Between a robot's tool face and a vacuum gripper we need a distance piece that centres one on the other.

- Robot side: ISO 9409-1-50-4-M6, with a Ø31.5 bore 6 mm deep, a 6 mm pin at 0° on the 50 circle that stands out 6 mm, and four M6 threads at 45°. The face is Ø88.
- Gripper side: flat, with a Ø32 recess 3.5 mm deep, and four clearance holes in line with the threads. Long M6 screws come through from the gripper.
- On the gripper's face, under the robot's, stand a valve 13 mm high and a vacuum switch 14 mm high. Neither comes nearer than 39 mm to the axis.

Gripper and carton together weigh 25 kg. A hard stop pushes them sideways with 170 N, about 220 mm below the tool face. Hirers change tools often, and the gripper must always sit within a degree of its set angle. 1,200 a year.

Everything here is round or on a bolt circle, so I turn it from 6061 bar, then drill and ream it.

The valve and the switch set the height. At 16 mm the robot's face clears the taller one by 2 mm. They also set the diameter: Ø72 stays at least 3 mm away from both and still gives the M6 screws a broad ring to clamp.

A spigot of Ø31.46 on each side does the centring, to 0.3 mm in the gripper's recess. It is 4 mm long toward the robot, clear of the bore's bottom, and 3 mm toward the gripper. A hole reamed to 6.03 mm, 6.5 deep, takes the pin and sets the adapter's angle. With screws alone the gripper would follow within their play, about 0.7° either way, but a hirer could also fit it 90° or 180° out, since its recess and four holes look the same at every quarter turn. So a second 6 mm pin, 12 mm long, is pressed 6 mm deep into the adapter's gripper side, at 180° on the 50 circle, where its hole can't run into the first. I ask the gripper's designer for a 6.03 mm hole to match, 6.5 deep. The gripper must have it before any pin is pressed in, since without it the pin would keep the gripper from seating at every angle. At a wrong quarter turn the pin holds the gripper 6 mm off; at the right one, pin and screws together keep it to about 0.5° either way.

The stop makes about 37 N m at the tool face. The screws clamp the whole stack through four 6.6 mm holes, so the adapter is only pressed and needs no threads that could wear.

CAD program (build123d, mm):

```python
"""Gripper adapter. The robot's tool face is z = 0, and the gripper lies toward +z."""

from types import SimpleNamespace
from build123d import *

PITCH = {2.5: 0.45, 3: 0.5, 4: 0.7, 5: 0.8, 6: 1, 8: 1.25, 10: 1.5, 12: 1.75, 16: 2}
CLEARANCE = {2.5: 2.9, 3: 3.4, 4: 4.5, 5: 5.5, 6: 6.6, 8: 9, 10: 11, 12: 13.5, 16: 17.5}
SLIP = 0.04
LEAD, BREAK = 0.6, 0.4  # lead-in and edge chamfers


def chamfered(corners):
    """A half section's corners (d, z) or (d, z, chamfer) as points (r, z)."""
    spots, points = [Vector(c[0] / 2, c[1]) for c in corners], []
    for k, corner in enumerate(corners):
        size = corner[2] if len(corner) > 2 else 0
        around = (spots[k - 1], spots[(k + 1) % len(spots)])
        points += [spots[k] + (other - spots[k]).normalized() * size for other in around] if size else [spots[k]]
    return [(p.X, p.Y) for k, p in enumerate(points) if (p - points[k - 1]).length > 1e-6]


def half_section(corners):
    with BuildSketch(Plane.XZ, mode=Mode.PRIVATE) as sketch:
        with BuildLine():
            Polyline(*chamfered(corners), close=True)
        make_face()
    return sketch.sketch


def tube_section(bore, outside, low, high, edge=0):
    return [(bore, high, edge * bool(bore)), (outside, high, edge), (outside, low, edge), (bore, low, edge * bool(bore))]


def turned(corners):
    with BuildPart(mode=Mode.PRIVATE) as body:
        revolve(half_section(corners), Axis.Z)
    return body.part


def bolts(circle, size, count, length=0):
    return SimpleNamespace(circle=circle, size=size, count=count, length=length)


def around(pattern, z, under=False, turn=0, count=None):
    """The places of a bolt circle on the face at z, each with its z pointing out of that face."""
    count = count or pattern.count
    return [Rot(0, 0, turn + 360 * k / count) * Pos(pattern.circle / 2, 0, z) * Rot(180 * under, 0, 0) for k in range(count)]


def holes(kind, d, depth, places, through=False, pitch=None):
    """A row of like holes: "drill", "ream", "tap" (depth is the thread's), "flat" (a counterbore) or "sink"."""
    pitch = pitch or (PITCH[d] if kind == "tap" else 0)
    return SimpleNamespace(kind=kind, d=d, depth=depth, places=places, through=through, pitch=pitch, core=round(d - pitch + 0.001, 1))


def hole_section(row):
    point = lambda d, z: [(d, z), (0, z - 0.3 * d)]
    if row.kind == "sink":
        return [(0, 0), (row.d, 0), (0, -row.d / 2)]
    if row.through or row.kind == "flat":
        return tube_section(0, row.d, -row.depth, 0)
    if row.kind == "drill":
        return [(0, 0), (row.d, 0), *point(row.d, -row.depth)]
    core, further = (row.core, 2.5 * row.pitch) if row.kind == "tap" else (round(row.d - 0.2, 1), 1)
    return [(0, 0), (row.d, 0), (row.d, -row.depth), (core, -row.depth), *point(core, -row.depth - further)]


def drilled(rows):
    return [place * form for row in rows for form in [turned(hole_section(row)).solid()] for place in row.places]


TOOL_BOLTS, TOOL_BORE, TOOL_PIN = bolts(50, 6, 4, 70), (31.5, 6), 6  # ISO 9409-1-50-4-M6
ADAPTER_D, ADAPTER_HEIGHT = 72, 16


def adapter_section():
    return [(0, ADAPTER_HEIGHT + 3), (TOOL_BORE[0] - SLIP, ADAPTER_HEIGHT + 3, LEAD), (TOOL_BORE[0] - SLIP, ADAPTER_HEIGHT), (ADAPTER_D, ADAPTER_HEIGHT, BREAK), (ADAPTER_D, 0, BREAK),
            (TOOL_BORE[0] - SLIP, 0), (TOOL_BORE[0] - SLIP, -4, LEAD), (0, -4)]


def adapter_holes():
    """The robot's pin slips into one reamed hole; the gripper's pin is pressed into the other, on the far side and half a turn round."""
    return [holes("drill", CLEARANCE[6], ADAPTER_HEIGHT, around(TOOL_BOLTS, 0, True, 45), True), holes("ream", TOOL_PIN + 0.03, 6.5, around(TOOL_BOLTS, 0, True, count=1)),
            holes("ream", TOOL_PIN, 6, around(TOOL_BOLTS, ADAPTER_HEIGHT, turn=180, count=1))]


corners = adapter_section()
rows = adapter_holes()

with BuildPart() as piece:
    revolve(half_section(corners), Axis.Z)
    if rows:
        add(drilled(rows), mode=Mode.SUBTRACT)

result = piece.part
```
